Eight identical pivots hold a gripper's linkage together, which makes 4,000 pins a year. Distances count from the pin's middle, the same to both sides.

At each pivot a central part turns on the pin in two dry bushes of 4.01 mm bore, lying from 0.75 to 4.75 mm. Outside them, two aluminium bars or fork arms sit on the pin from 4.85 to 8.85 mm, in 4 mm H7 bores. The pin must keep this stack together, yet come out with hand tools when the owner renews the bushes. At the tightest pivot, a fixed wall stands at 12.5 mm.

The central part pulls with up to 740 N and swings back and forth by 52° at most. There is no lubrication besides the bushes' own lining, and cutting oil may reach the pin.

Dry bushes last only on a hard, smooth shaft. The pin is turned from 420 stainless steel, hardened to about 50 HRC and ground to 3.99 mm. It slides into the bars by hand and turns freely in the bushes, so the pin needn't be pressed out at a repair. Only the worn bushes are, from the central part.

Half the pull, 370 N, passes from the bush's middle to the bar's middle, 4.1 mm apart. Bending is 370 × 4.1 / 6.2 = 245 MPa, which hardened steel takes easily.

A groove near each end takes a standard E-clip, with a 0.5 mm ring between clip and bar. The grooves start at 9.35 mm, are 0.65 mm wide and go down to 3.2 mm diameter. Beyond each is 1 mm of pin, chamfer included, to back the clip.

That makes the pin 22 mm long, so its ends stay 1.5 mm from the wall. Chamfers of 0.3 mm help it through the stack. Both ends are alike, so it can't go in the wrong way round.

The model, in build123d:

```python
"""Link pin."""

from build123d import *

LEAD_IN = 0.3
BAR_T = 4
CORE_T = 8
BUSH_FLANGE_T, END_PLAY = 0.75, 0.2
BAR_IN = CORE_T / 2 + BUSH_FLANGE_T + END_PLAY / 2
BAR_OUT = BAR_IN + BAR_T
PIN_D, PIN_PLAY, PIN_L = 4, 0.01, 22
CLIP_GROOVE_D = 3.2
CLIP_T = 0.6
CLIP_PLAY = 0.05
CLIP_GROOVE_W = CLIP_T + CLIP_PLAY
SHIM_T = 0.5
CLIP_SEAT = BAR_OUT + SHIM_T
SIDES = (1, -1)

with BuildPart() as pin:
    Cylinder((PIN_D - PIN_PLAY) / 2, PIN_L)
    chamfer(pin.edges().filter_by(GeomType.CIRCLE), LEAD_IN)
    with BuildSketch(*[Plane.XY.offset(s * (CLIP_SEAT + CLIP_GROOVE_W / 2)) for s in SIDES]):
        Circle(PIN_D)
        Circle(CLIP_GROOVE_D / 2, mode=Mode.SUBTRACT)
    extrude(amount=CLIP_GROOVE_W / 2, both=True, mode=Mode.SUBTRACT)

result = pin.part
```
